It covers the outside, front and back of a humanoid robot's left thigh. Origin: the hip's centre; x to the robot's right, so outward is −x; y forward, z up.

- Frame: outer face at x −35, with M3 threads at (y, z) = (−21, −153), (21, −153), (−22, −292) and (40, −300).
- Knee drive: 116 across on the line y 0, z −222, reaching out to x −74. A plug 28 wide, already fitted, stands on its top. A cable from the hip comes to the plug's outward face; another, 8 mm thick, leaves its front end at y 14, z −157 and goes in under the cover near y 34, z −168.
- Knee axis: y −14, z −405. A cap's ring, 61.4 across, passes through the cover there.
- The shin, its frame 48 wide, folds back by 135°. The upper end of its outer push rod, 24 across at x −42, sits behind the shin on a 50 mm crank, whose axis is 150 below the knee's and which swings 52° up and down.
- An inner lid closes the thigh at x 34.
- It goes on sideways over the finished leg. No load; blue; 30 a year.

It has to go on over a wired leg, and that shapes the outer side. The drive's back looks out of a 120 mm window, 2 mm clear all round. A 30 mm slot runs from the window up through the top edge, for the plug and the hip's cable. A small notch in the window's edge, beside the slot, lets the other cable in.

As the leg is wired, the shell doesn't go on: that other cable leaves the plug 1 mm from the slot's edge, and the wall between slot and notch, with a post behind it, would have to pass through its full 8 mm. So the designer of the leg's wiring is asked to move the cable to the free entry in the plug's outward face, at y 7, where the slot has room for it, and to make it 40 mm longer. Its loop is then held down over the drive's back while the shell goes on, and laid over that wall afterwards.

The shell wraps round front and back as far as the lid, so the long seams lie on the inner side of the leg. Behind the knee it is open from z −332 down, where the shin folds in. That alone doesn't clear the outer push rod at full bend: with the toes down, its crank swings up toward the knee, and at 135° the rod's end would run up to 5 mm into a closed back. With its crank and bolt, that end spans x −14 to −53. So the shell's back has a window from x −12 to −54, as deep as y −54, from z −320 up to z −255; 3 mm stay free at the full 135°. The 12 mm band between window and opening holds the lower end of the 46 mm strip beside the window, which would otherwise hang by its top. A 62 mm hole takes the cap's ring.

Such a wrapped shape is printed in PA12, with a 2 mm wall, and painted. Four posts inside reach the frame, with the M3 heads sunk in them at x −49. The front has a rib 1.5 mm high and a panel line 0.8 deep.

The model, in build123d:

```python
"""Left outer thigh shell."""

import math
from collections import namedtuple
from functools import cache
from build123d import *

THIGH = 405  # hip centre down to the knee
KNEE_Y = -14  # the knee lies behind the thigh's axis
KNEE_DRIVE_Z = -222
WALL = 2
SEAM = 0.4  # gap between neighbouring shells
THIGH_ROWS = [(-147, -50, 54, -50, 52, 16), (-165, -55, 61, -60, 62, 16), (-190, -57, 64, -70, 71, 15), (-222, -58, 65, -74, 75, 14), (-255, -56, 64, -70, 73, 14), (-290, -52, 59, -63, 67, 14),
              (-325, -47, 50, -62, 59, 13), (-365, -43, 43, -64, 49, 11), (-405, -43, 43, -66, 39, 9), (-428, -43, 43, -61, 33, 8), (-446, -43, 43, -46, 18, 8), (-456, -42, 42, -26, -2, 7)]
KNEE_WINDOWS = (120, 92)  # outer and inner window at the knee drive
THIGH_SEAM_X = -34  # the outer shell wraps front and back; the inner one is a lid
THIGH_PANEL = [(22, -408), (25, -300), (31, -232), (27, -205)]
KNEE_GAP_Z = -332  # top of the opening behind the knee
ROD_WINDOW = (12, 54, -320, -255, -54)  # in the back, for the end of the outer push rod at full bend: x from, x to, z from, z to, y of its depth
RELIEF = 1.5  # panels, ribs and rims stand so high on their shells
THIGH_RIB = [(17, -398), (18, -292), (8, -278), (8, -222), (4, -216)]
WINDOW_RIM = 12  # round the thigh's inner window
CLEARANCE = {2: 2.4, 3: 3.4, 4: 4.5, 5: 5.5, 6: 6.6}
BUTTON_HEAD = {3: (5.7, 1.65), 4: (7.6, 2.2), 6: (10.5, 3.3)}  # ISO 7380
BOSS_D = 10  # screw bosses in the shells
THIGH_X = (27, 35)  # inner and outer face of the thigh's two sides
X, Y, Z = Vector(1, 0, 0), Vector(0, 1, 0), Vector(0, 0, 1)
CUT = Mode.SUBTRACT
FAR = 400  # longer than any piece is wide


def polar(radius, degrees):
    return radius * math.cos(math.radians(degrees)), radius * math.sin(math.radians(degrees))


def at(origin, z_dir=Z, x_dir=None):
    return Plane(origin=origin, z_dir=z_dir, x_dir=x_dir).location


def symmetric(half):
    """The corners of an outline from those of its right half."""
    return [*half, *((-p[0], *p[1:]) for p in reversed(half))]


def outline(corners, radius=0):
    """A face through corners (x, y) or (x, y, radius), each rounded."""
    points, edges, ends = [Vector(c[0], c[1]) for c in corners], [], []
    for k, corner in enumerate(points):
        r = corners[k][2] if len(corners[k]) > 2 else radius
        back, on = (points[k - 1] - corner).normalized(), (points[(k + 1) % len(points)] - corner).normalized()
        half = math.acos(back.dot(on)) / 2
        ends.append((corner + back * (r / math.tan(half)), corner + (back + on).normalized() * (r / math.sin(half) - r), corner + on * (r / math.tan(half))))
    for k, (a, m, b) in enumerate(ends):
        if (b - a).length > 1e-6:
            edges.append(Edge.make_three_point_arc(a, m, b))
        if (ends[(k + 1) % len(ends)][0] - b).length > 1e-6:
            edges.append(Edge.make_line(b, ends[(k + 1) % len(ends)][0]))
    return Face(Wire(edges))


def oblong(x0, x1, y0, y1, radius=0):
    return outline([(x0, y0), (x1, y0), (x1, y1), (x0, y1)], radius)


def disc(x, y, radius):
    return Face(Wire.make_circle(radius, Plane((x, y, 0))))


def belted(*circles):
    """The face inside a belt laid round circles (x, y, radius), listed anticlockwise; it passes outside one of negative radius."""
    edges, spans = [], []
    for (x0, y0, r0), (x1, y1, r1) in zip(circles, (*circles[1:], circles[0])):
        spans.append(math.degrees(math.atan2(y1 - y0, x1 - x0) - math.acos((r0 - r1) / math.hypot(x1 - x0, y1 - y0))))
    for k, (x, y, r) in enumerate(circles):
        turn = (spans[k] - spans[k - 1]) % 360 - 360 * (r < 0)
        a, m, b = (Vector(x, y) + Vector(polar(r, spans[k - 1] + turn * t)) for t in (0, 0.5, 1))
        x1, y1, r1 = circles[(k + 1) % len(circles)]
        edges += [Edge.make_three_point_arc(a, m, b), Edge.make_line(b, Vector(x1, y1) + Vector(polar(r1, spans[k])))]
    return Face(Wire(edges))


def prism(face, axis, start, end):
    """A face drawn in (y, z), (x, z) or (x, y), run along the axis X, Y or Z."""
    plane = Plane.YZ if axis == X else Plane.XZ if axis == Y else Plane.XY
    return Solid.extrude(face.moved(Pos(axis * start) * plane.location), axis * (end - start))


def holes(places, *steps):
    """The room of a stepped hole at each place; steps: its corners (diameter, z) from the mouth down."""
    section = outline([(0, steps[0][1]), *((d / 2, z) for d, z in steps), (0, steps[-1][1])])
    hole = Solid.revolve(section.moved(Plane.XZ.location), 360, Axis.Z)
    return [hole.moved(p) for p in places]


def cut(*rooms):
    add([solid for room in rooms for solid in (room if isinstance(room, list) else [room])], mode=CUT)


def even(rows, count):
    """Rows at even steps, on curves that pass through the given ones and never overshoot them."""
    steps = [math.hypot(b[0] - a[0], max(abs(v - u) for u, v in zip(a[1:5], b[1:5]))) for a, b in zip(rows, rows[1:])]
    rates = [[(v - u) / h for u, v in zip(a, b)] for a, b, h in zip(rows, rows[1:], steps)]
    slopes = [rates[0], *([2 * p * q / (p + q) if p * q > 0 else 0 for p, q in zip(a, b)] for a, b in zip(rates, rates[1:])), rates[-1]]
    out = []
    for i in range(count):
        s, k = i * sum(steps) / (count - 1), 0
        while k < len(steps) - 1 and s > steps[k]:
            s, k = s - steps[k], k + 1
        t, h = s / steps[k], steps[k]
        out.append([(1 + 2 * t) * (1 - t) ** 2 * a + t * (1 - t) ** 2 * h * p + t * t * (3 - 2 * t) * b + t * t * (t - 1) * h * q for a, b, p, q in zip(rows[k], rows[k + 1], slopes[k], slopes[k + 1])])
    return out


def sunk(rows, wall, ends):
    """The rows of the room inside a wall; ends: how far the first and the last row move inward (negative leaves that end open)."""
    out = []
    for k, row in enumerate(rows):
        a, b = rows[max(k - 1, 0)], rows[min(k + 1, len(rows) - 1)]
        sides = [row[i] + (1 if i % 2 else -1) * wall * min(math.hypot(1, (b[i] - a[i]) / (b[0] - a[0])), 1.7) for i in range(1, 5)]
        out.append([row[0], *sides, *(min(max(r - wall, 1.5), (sides[1] - sides[0]) / 2 - 1, (sides[3] - sides[2]) / 2 - 1) for r in row[5:])])
    way = math.copysign(1, rows[-1][0] - rows[0][0])
    out[0][0] += way * ends[0]
    out[-1][0] -= way * ends[1]
    return out


def body(rows, wall=0, ends=(-1, -1), faceted=False):
    """A solid lofted along z through rounded rectangles; with a wall, the room inside it."""
    rows = sunk(rows, wall, ends) if wall else rows
    rows = rows if faceted else even(rows, 2 * len(rows))
    return Solid.make_loft([oblong(*r[1:]).outer_wire().moved(Pos(0, 0, r[0])) for r in rows], ruled=faceted)


Screws = namedtuple("Screws", "kind size length grip places")


def buttons(size, length, grip, places):
    return Screws("Button screw", size, length, grip, places)


def shell_screws(length, *spots):
    """M3 screws that hold a shell, 6 deep in the frame at each (point, outward direction)."""
    return buttons(3, length, length - 6, [at(p, n) * Pos(0, 0, length - 6) for p, n in spots])


def some(screws, keep):
    return screws._replace(places=[p for p in screws.places if keep(p.position)])


def slot(x0, y0, x1, y1, width):
    return belted((x0, y0, width / 2), (x1, y1, width / 2))


def both(point, direction):
    """A spot on the right, and its mirror image."""
    p, n = Vector(point), Vector(direction)
    return [(p, n), (Vector(-p.X, p.Y, p.Z), Vector(-n.X, n.Y, n.Z))]


KNEE = (KNEE_Y, -THIGH)
THIGH_SHELL_SCREWS = shell_screws(20, *(spot for y, z in ((-22, -292), (40, -300)) for spot in both((THIGH_X[1], y, z), X)), *(spot for y in (-21, 21) for spot in both((THIGH_X[1], y, -153), X)))


def bosses(*sets):
    """Posts from the frame outward under each screw; taken out of a shell's room, they become part of its wall."""
    return [Solid.make_cylinder(BOSS_D / 2 + s.size - 3, s.grip + 16, Plane(p * Pos(0, 0, -s.grip))) for s in sets for p in s.places]


def hollowed(outer, room, *sets, keep=None):
    """Adds the shell between two bodies, or the part of it that lies in 'keep', with a boss and a sunk hole for each screw."""
    add(outer & keep if keep else outer)
    cut(room.cut(*bosses(*sets)) if sets else room)
    if sets:
        cut(*(holes(s.places, (head := BUTTON_HEAD[s.size][0] + 0.8, 16), (head, 0), (CLEARANCE[s.size], 0), (CLEARANCE[s.size], -s.grip - 1)) for s in sets))


def half_space(axis, sign):
    """What lies beyond the middle seam on that side."""
    return prism(oblong(-2 * FAR, 2 * FAR, -2 * FAR, 2 * FAR), axis, sign * SEAM / 2, sign * FAR)


def front_face(corners):
    return prism(outline(symmetric(corners), 3), Y, 15, FAR)


def panel_seam(corners, rows):
    """The groove round a panel on a limb's front; corners: its right half, from the bottom up."""
    inner = [(x - 1.5, z + 1.5 * ((k == 0) - (k == len(corners) - 1))) for k, (x, z) in enumerate(corners)]
    return front_face(corners).cut(front_face(inner), body(rows, 0.8))


def raised(solid, face, axis, sign=1):
    """A panel that stands on one side of a body and follows it."""
    return solid.moved(Pos(axis * (sign * RELIEF))) & prism(face, axis, 0, sign * FAR)


@cache
def thigh_shell(sign):
    mine = lambda p: p.X * sign > 0
    outer = body(THIGH_ROWS)
    relief = raised(outer, outline(symmetric(THIGH_RIB), 3), Y) if sign > 0 else raised(outer, disc(0, KNEE_DRIVE_Z, KNEE_WINDOWS[1] / 2 + WINDOW_RIM), X, -1)
    with BuildPart() as part:
        hollowed(outer.fuse(relief), body(THIGH_ROWS[:-1], WALL, (-1, -1)), some(THIGH_SHELL_SCREWS, mine), keep=half_space(X, sign).moved(Pos(THIGH_SEAM_X, 0, 0)))
        if sign > 0:
            add(panel_seam(THIGH_PANEL, THIGH_ROWS[:-1]), mode=CUT)
            x0, x1, low, high, deep = ROD_WINDOW
            cut(prism(oblong(x0, x1, low, high, 6), Y, -FAR, deep))
        # The outer window is open at the top, so that the shell goes on over the knee's plug and the cables at its outward face.
        window, cap_seat, cable_way, plug_way = disc(0, KNEE_DRIVE_Z, KNEE_WINDOWS[sign < 0] / 2), disc(*KNEE, 31), slot(29, -166, 39, -171, 16), oblong(-15, 15, KNEE_DRIVE_Z, 0)
        swing = outline([(-FAR, KNEE_GAP_Z), (-FAR, -2 * FAR), (FAR, -2 * FAR), (FAR, -THIGH - 36), (KNEE_Y, -THIGH - 36), (-30, KNEE_GAP_Z)])  # the shin passes here
        cut([prism(face, X, sign * 38, sign * FAR) for face in (window, cap_seat, cable_way, plug_way)[: 3 + sign]], prism(swing, X, -THIGH_X[1] - 1, THIGH_X[1] + 1))
    return part.part


right = thigh_shell(1)

with BuildPart() as left:
    add(right)
    mirror(about=Plane.YZ, mode=Mode.REPLACE)

result = left.part
```
